This post carries the seat of a home exercise bike and sets its height.

Datum: the mouth of the frame's seat tube, whose axis leans back by 18 degrees.

- It slides in a plastic liner with a 38.5 mm square bore and corner radii of 10.25 mm. The seat must not turn.
- A spring pin, 7.9 mm in diameter, enters the front face by 6 mm, at 42 mm below the mouth.
- Range along the axis at least 225 mm, in steps of 30 mm or less. The rider must be able to read the setting and see the limit.
- A cross pin at 410 mm below the mouth stops the foot.
- The frame's cover hides the post up to 19 mm above the mouth.
- On top sits a steel seat rail, 56 mm wide, with a level underside. At the highest setting it is 453 mm up the axis.
- Load: 1,230 N down, 300 mm behind the mouth.
- Hands and sweat touch it. 30,000 a year.

A square tube fits the liner and cannot turn. The outside is 38 mm, with 2 mm walls.

The worst section is at the mouth, where a pin hole weakens the front face. There 1,230 N x 300 mm = 369 Nm on about 2,200 mm3 gives 165 MPa. I choose S355 steel, which yields at 355 MPa.

Eleven 8 mm holes, 25 mm apart, give 250 mm of range. Along the post the pin takes 1,170 N, or 74 MPa on the hole's edge. Fully raised, 160 mm of post stays below the mouth; fully lowered, the foot rests on the cross pin.

The top is sawn at 18 degrees so that the level rail sits flat for welding. Twelve marks, 0.3 mm deep and 25 mm apart, run up the right side. The lowest comes out of the frame's cover one step before the limit.

The tube is sawn, drilled and engraved on a router. It is chrome plated after welding, because paint would scrape off in the liner.

The part in CadQuery (millimetres):

```python
"""Seat post, at its highest setting.

z runs up the seat tube's axis from the tube's foot, 525 mm below its mouth; x points to the front.
"""

from math import cos, radians, tan
import cadquery as cq

STAB_H = 38
STAB_Z = 36
DECK = STAB_Z + STAB_H / 2
SEAT_LEAN = -18
PIN_S = 483
PIN_D, PIN_DEPTH = 8, 6
SEAT_RAIL_Z = 998
SEAT_STEP = 25
SEAT_STEPS = 11
TICK_S = 580
TICK_DEPTH = 0.3
TICK_W = 1.5
POST_W, POST_WALL, POST_R = 38, 2, 10
POST_START = 365
POST_END = (SEAT_RAIL_Z - 13 - DECK) / cos(radians(SEAT_LEAN))
PINS = [PIN_S + SEAT_STEP * k for k in range(SEAT_STEPS)]
TICKS, TICK_HALF = [TICK_S + SEAT_STEP * k for k in range(SEAT_STEPS + 1)], 7


def rounded_bar(width, r):
    """A square bar along z with rounded corners, left long at the top."""
    return (
        cq.Workplane("XY", origin=(0, 0, POST_START))
        .rect(width, width)
        .extrude(POST_END - POST_START + 50)
        .edges("|Z")
        .fillet(r)
    )


post = rounded_bar(POST_W, POST_R).cut(
    rounded_bar(POST_W - 2 * POST_WALL, POST_R - POST_WALL)
)

# the top, mitred across x
rise = POST_W * tan(radians(SEAT_LEAN))
mitre = (
    cq.Workplane("XZ")
    .polyline([
        (-POST_W, POST_END - rise),
        (POST_W, POST_END + rise),
        (POST_W, POST_END + 100),
        (-POST_W, POST_END + 100),
    ])
    .close()
    .extrude(POST_W, both=True)
)
post = post.cut(mitre)

# the pin holes, through the front wall only
pins = (
    cq.Workplane("YZ", origin=(POST_W / 2, 0, 0))
    .pushPoints([(0, s) for s in PINS])
    .circle(PIN_D / 2)
    .extrude(-PIN_DEPTH)
)
post = post.cut(pins)

# the height scale
ticks = (
    cq.Workplane("XZ", origin=(0, -POST_W / 2, 0))
    .pushPoints([(0, s) for s in TICKS])
    .slot2D(2 * TICK_HALF + TICK_W, TICK_W)
    .extrude(-TICK_DEPTH)
)
result = post.cut(ticks)
```
